- Job: house the piston of a car's clutch slave cylinder, carry its fluid and bolt it to the gearbox.
- Datum: bore axis, midway between the bolts; plus is toward the rod.
- Gearbox: upright flat pad 15.5 mm off the axis, under the whole body. Two M8 bolts, 52 mm apart, one above the other.
- Piston: 19 mm diameter, nose stops at -46.5 mm. Its rubber cup, 20 mm free, has its lip between -25 and +6 mm.
- Boot: rim at +21.5 mm, bead 4 mm wide with 22.2 mm bore, then a 25.5 mm bore to +30.6 mm.
- Inlet: M10 x 1, 115° seat 10 mm deep.
- Bleeder: stock M7 x 1 screw, 90° cone, 9 N·m.
- Both ports reached from above, within 38 mm of the pad.
- Brake fluid at 5 MPa, 10 MPa proof; 1,425 N thrust; road salt.
- 50,000 a year.

Grey iron gives a bore that can be honed and left uncoated, and at 50,000 a year sand casting forms ears and bosses cheaply. The casting is solid and parts on the bore's axis, with a step down of 6.5 mm to the ears' tops. Bosses lie mostly above the parting, with 3° flanks, and the ears below it with 2° draft. Left round, the barrel's flanks would curve in by 0.4 mm a side above the ears and tear the sand. There they run down to the ears from the barrel's full 27 mm width, widening with 2° draft. Beside the ears this fill runs out at 45°, where the parting climbs back to the axis. The outside is zinc plated.

The 19.05 mm bore leaves the piston 0.05 mm. A 27 mm barrel clears the pad by 2 mm and sees 30 MPa of hoop stress at 10 MPa, away from the ports. Both 3 mm passages open at least 10 mm behind the cup's deepest lip position, so it never crosses an edge. At the mouth a 20° lead-in opens to 20.5 mm, wider than the free lip.

The boot's groove is 23.5 mm across, which stretches its bead by 6%. Both ports run up along the pad instead of standing off it, to stay within 38 mm. Each ends in a cone seat cut in the iron.

CAD program (FreeCAD, mm):

```python
"""Body. Origin at the brief's datum, x toward the rod, z away from the gearbox pad.

On the car -y is up; in this program "up" and "above" mean +z.
"""

import FreeCAD as App
import Part
from FreeCAD import Vector
from math import cos, radians, sin, tan

BARREL_D, BACK_X, MOUTH_X = 27, -53, 30
CROWN, EDGE_ROUND, BLEND = 1.5, 2, 3
BORE_D, BORE_DRILL = 19.05, 18.5
FLOOR_X, BORE_RUNOUT = -46.5, 1.5
LEAD_IN, LEAD_ANGLE = 2, 20  # eases the cup's lip into the bore
SHOULDER_X = 21.5
SPIGOT_D, SPIGOT_CHAMFER, GROOVE_D, GROOVE_W = 25.5, 0.5, 23.5, 4  # the boot's seat
AXIS_HEIGHT = 15.5  # over the mounting face: barrel and boot stand clear of the gearbox
HOLE_SPACING, HOLE_D = 52, 9  # clearance for M8 bolts, ISO 273
EAR_W, EAR_T, EAR_DRAFT = 18.5, 9, 2
CAST_STOCK = 1.5  # under the ears, for machining the mounting face
BLEED_X, BLEED_LEAN, BLEED_TILT, BLEED_FACE, BLEED_BOSS_D = -37, -27, 16, 32, 16.5
INLET_X, INLET_LEAN, INLET_TILT, INLET_FACE, INLET_BOSS_D = -44, 36, 18, 33.5, 17.5
BOSS_DRAFT = 3
PITCH, BLEED_M, BLEED_SINK_D = 1, 7, 10
PASSAGE_D, THREAD_WALL = 3, 3.5
BLEED_THREAD, BLEED_DEPTH, BLEED_SEAT = 13.5, 15, 90  # for an M7 x 1 bleed screw with a 90 degree cone
INLET_M, INLET_SINK_D, INLET_THREAD, INLET_DEPTH, INLET_SEAT = 10, 10.5, 9, 10, 115

X_AXIS, Y_AXIS, Z_AXIS = Vector(1, 0, 0), Vector(0, 1, 0), Vector(0, 0, 1)


def port(x, lean, tilt):
    """A port's frame: z runs out along its axis from the axis of the bore, y is up."""
    lean, tilt = radians(lean), radians(tilt)
    way = Vector(sin(lean), -cos(lean) * cos(tilt), cos(lean) * sin(tilt))
    return App.Placement(Vector(x, 0, 0), App.Rotation(Z_AXIS.cross(way), Z_AXIS, way, "ZYX"))


def point_height(d, angle):
    """The height of a cone or a drill's point at diameter d."""
    return d / 2 / tan(radians(angle / 2))


def polygon_face(points):
    """A flat face with the given corners."""
    return Part.Face(Part.makePolygon(points + points[:1]))


def turned(points):
    """An outline through corners (x, radius), turned about the bore's axis."""
    return polygon_face([Vector(x, r, 0) for x, r in points]).revolve(Vector(), X_AXIS, 360)


def above(z):
    """A block that covers everything above height z."""
    return Part.makeBox(200, 200, 200, Vector(-100, -100, z))


def middle(edge):
    """The point halfway along an edge."""
    return edge.valueAt((edge.FirstParameter + edge.LastParameter) / 2)


def new_edges(combined, *parts):
    """The edges where the parts meet: those of the combined body that lie on no part's edge."""
    old = Part.Compound([e for part in parts for e in part.Edges if not e.Degenerated])
    return [
        e for e in combined.Edges
        if not e.Degenerated and Part.Vertex(middle(e)).distToShape(old)[0] > 1e-3
    ]


BLEED, INLET = port(BLEED_X, BLEED_LEAN, BLEED_TILT), port(INLET_X, INLET_LEAN, INLET_TILT)


def boss(frame, d, length, nose_round=0):
    """A port's boss above the parting: round on top, with drafted flanks."""
    draft = radians(BOSS_DRAFT)
    x, y = d / 2 * cos(draft), d / 2 * sin(draft)
    foot_x, foot_y = x + d * sin(draft), y - d * cos(draft)
    start = d / 2
    right, left = Vector(x, y, start), Vector(-x, y, start)
    crown = Part.Arc(right, Vector(0, d / 2, start), left).toShape()
    flanks = Part.makePolygon([left, Vector(-foot_x, foot_y, start), Vector(foot_x, foot_y, start), right])
    outline = Part.Wire([crown] + flanks.Edges)
    shape = Part.Face(outline).extrude(Vector(0, 0, length - start))
    if nose_round:
        nose = [
            e for e in shape.Edges
            if all(v.Z > length - 1e-3 for v in e.Vertexes) and any(v.Y > foot_y + 1e-3 for v in e.Vertexes)
        ]
        shape = shape.makeFillet(nose_round, nose)
    shape.Placement = frame
    return shape.common(above(0))


def casting():
    """The body's cast form, parted on the bore's axis and stepped down to the ears' tops: bosses above, ears below."""
    rim_x = BACK_X + CROWN
    barrel = turned([(BACK_X, 0), (MOUTH_X, 0), (MOUTH_X, BARREL_D / 2), (rim_x, BARREL_D / 2)])
    rim = [e for e in barrel.Edges if all(abs(v.X - rim_x) < 1e-3 for v in e.Vertexes)]
    barrel = barrel.makeFillet(EDGE_ROUND, rim)
    top, bottom = barrel.common(above(0)), barrel.cut(above(0))

    bosses = [boss(BLEED, BLEED_BOSS_D, BLEED_FACE, EDGE_ROUND), boss(INLET, INLET_BOSS_D, INLET_FACE)]
    upper = top.multiFuse(bosses).removeSplitter()
    upper = upper.makeFillet(BLEND, [e for e in new_edges(upper, top, *bosses) if middle(e).z > 0.1])

    ear_top, ear_h = EAR_T - AXIS_HEIGHT, EAR_T + CAST_STOCK
    ear_foot = ear_top - ear_h
    r = EAR_W / 2
    foot_r = r - ear_h * tan(radians(EAR_DRAFT))
    ear_end = Part.makeCone(foot_r, r, ear_h, Vector(0, HOLE_SPACING / 2, ear_foot), Z_AXIS, 180)
    web = polygon_face([
        Vector(x, -HOLE_SPACING / 2, z)
        for x, z in ((-foot_r, ear_foot), (foot_r, ear_foot), (r, ear_top), (-r, ear_top))
    ]).extrude(Y_AXIS * HOLE_SPACING)
    ears = web.multiFuse([ear_end, ear_end.rotated(Vector(), Z_AXIS, 180)]).removeSplitter()

    # over the ears the barrel's flanks run down with draft, or they would lock in the sand;
    # beside the ears they run out at 45 degrees, as the parting climbs back to the axis
    drop = AXIS_HEIGHT - EAR_T
    width = BARREL_D - 0.02  # a hair inside the barrel, so that their faces cross cleanly
    sections = []
    for length, breadth, z in (
        (EAR_W + 2 * drop, width, 0),
        (EAR_W, width + 2 * drop * tan(radians(EAR_DRAFT)), -drop),
    ):
        x, y = length / 2, breadth / 2
        corners = [Vector(-x, -y, z), Vector(x, -y, z), Vector(x, y, z), Vector(-x, y, z)]
        sections.append(Part.makePolygon(corners + corners[:1]))
    flanks = Part.makeLoft(sections, True, True)

    whole = bottom.fuse(ears)
    whole = whole.makeFillet(BLEND, new_edges(whole, bottom, ears)).fuse(flanks)
    for frame, m, length in ((BLEED, BLEED_M, BLEED_FACE), (INLET, INLET_M, INLET_FACE)):
        # the boss bellies out under its thread
        belly = Part.makeCylinder(m / 2 + THREAD_WALL, length - m, Vector(0, 0, m))
        belly.Placement = frame
        whole = whole.fuse(belly)
    return whole.cut(above(0)).fuse(upper)


def port_hole(frame, face, m, thread, depth, seat, sink_d):
    """A port, turned about its axis: passage, cone seat, tapping drill, thread and countersink."""
    core = m - PITCH
    outline = [
        (0, 0), (PASSAGE_D / 2, 0), (PASSAGE_D / 2, face - depth - point_height(core - PASSAGE_D, seat)),
        (core / 2, face - depth), (core / 2, face - thread), (m / 2, face - thread),
        (m / 2, face - (sink_d - m) / 2), (sink_d / 2, face), (0, face),
    ]
    hole = polygon_face([Vector(r, 0, z) for r, z in outline]).revolve(Vector(), Z_AXIS, 360)
    hole.Placement = frame
    return hole


bore, spigot, groove = BORE_D / 2, SPIGOT_D / 2, GROOVE_D / 2
groove_end, bore_end = SHOULDER_X + GROOVE_W, FLOOR_X + BORE_RUNOUT
bleed_hole = port_hole(BLEED, BLEED_FACE, BLEED_M, BLEED_THREAD, BLEED_DEPTH, BLEED_SEAT, BLEED_SINK_D)
inlet_hole = port_hole(INLET, INLET_FACE, INLET_M, INLET_THREAD, INLET_DEPTH, INLET_SEAT, INLET_SINK_D)

bolt_holes = [
    Part.makeCylinder(HOLE_D / 2, 2 * AXIS_HEIGHT, Vector(0, y, -2 * AXIS_HEIGHT))
    for y in (-HOLE_SPACING / 2, HOLE_SPACING / 2)
]
# bore, and the boot's seat
bore_cut = turned([
    (FLOOR_X, 0), (MOUTH_X, 0), (MOUTH_X, bore + LEAD_IN * tan(radians(LEAD_ANGLE))), (MOUTH_X - LEAD_IN, bore),
    (bore_end, bore), (bore_end, BORE_DRILL / 2), (FLOOR_X, BORE_DRILL / 2),
])
seat_cut = turned([
    (SHOULDER_X, BARREL_D), (SHOULDER_X, groove), (groove_end, groove), (groove_end, spigot),
    (MOUTH_X - SPIGOT_CHAMFER, spigot), (MOUTH_X, spigot - SPIGOT_CHAMFER), (MOUTH_X, BARREL_D),
])

body = casting().common(above(-AXIS_HEIGHT))  # mounting face
for tool in bolt_holes + [bore_cut, seat_cut, bleed_hole, inlet_hole]:
    body = body.cut(tool)

result = body
Part.show(result)
```
